Between a motor's rear bracket and its encoder cover there is a joint that must keep out dust, oil mist and splashes. The task is the seal for it.

- The gap closes to 0.8 mm, set by metal feet outside radius 31.4 mm.
- Bracket side: a round pilot of radius 28 mm stands inside the joint. It is notched by four 10 mm spot faces, centred on the screws.
- Cover side: a rim from radius 28.2 to 30.4 mm. At each screw a rib of radius 2.9 mm, centred on the screw, widens it inward.
- Four M3 screws cross the joint at radius 29.5 mm, 90° apart. Their holes are 3.4 mm wide and open to the outside air.
- Temperature up to 80 °C.
- It is renewed whenever the encoder is serviced; 6,000 a year for new motors.

The screw holes lead outside, so the sealing line has to pass inside them. A plain ring between pilot and feet would be cut by every hole.

I take 1 mm nitrile sheet, which stands oil and 80 °C. In the 0.8 mm gap it is squeezed by 20%. A steel-rule die cuts it flat, so the outline costs nothing extra.

The ring runs from radius 28.1 to 31.2 mm. At each screw an eye of radius 4.8 mm bends inward into the bracket's spot face, with 0.2 mm to spare. The screw passes through a slot that is open to the outside. The web stays 3.1 mm wide, on the ring and round the eyes, so no part of it is flimsy to handle.

The narrow place is beside each screw. There the cover's rib presses on only 1.2 mm, from radius 26.6 to 27.8 mm. That needs a splash test.

CAD program (CadQuery, mm):

```python
"""Cover gasket. Its sealing line passes inside the four screws."""

import math

import cadquery as cq

CLEAR = {3: 3.4, 4: 4.5}  # clearance holes by thread
SEAT_R = 28
LUG_CIRCLE_R = 29.5
LUG_ANGLE = 45
GASKET_T = 1
GASKET_WEB = 3.1
FOOT_R = 31.4  # beyond it the lugs stand on the bracket and limit the gasket's squeeze


def corners(body, r_from, r_to):
    """The body's upright edges that lie between two radii."""
    return body.edges("|Z").filter(
        lambda e: r_from < math.hypot(e.Center().x, e.Center().y) < r_to
    )


GASKET_EYE_R = CLEAR[3] / 2 + GASKET_WEB

eyes = (
    cq.Workplane("XY")
    .polarArray(LUG_CIRCLE_R, 0, 360, 4)
    .circle(GASKET_EYE_R)
    .extrude(GASKET_T)
)
outline = cq.Workplane("XY").circle(SEAT_R + 0.1 + GASKET_WEB).extrude(GASKET_T)
slots = (
    cq.Workplane("XY")
    .polarArray(LUG_CIRCLE_R + CLEAR[3] / 2, 0, 360, 4)
    .slot2D(2 * CLEAR[3], CLEAR[3])
    .extrude(GASKET_T)
)

# drawn with the lugs on the axes, then turned to LUG_ANGLE
gasket = (
    cq.Workplane("XY")
    .circle(FOOT_R)
    .circle(SEAT_R + 0.1)
    .extrude(GASKET_T)
    .union(eyes)
    .intersect(outline)
    .cut(slots)
)
gasket = corners(gasket, SEAT_R, SEAT_R + 0.2).fillet(0.5)

result = gasket.rotate((0, 0, 0), (0, 0, 1), LUG_ANGLE)
```
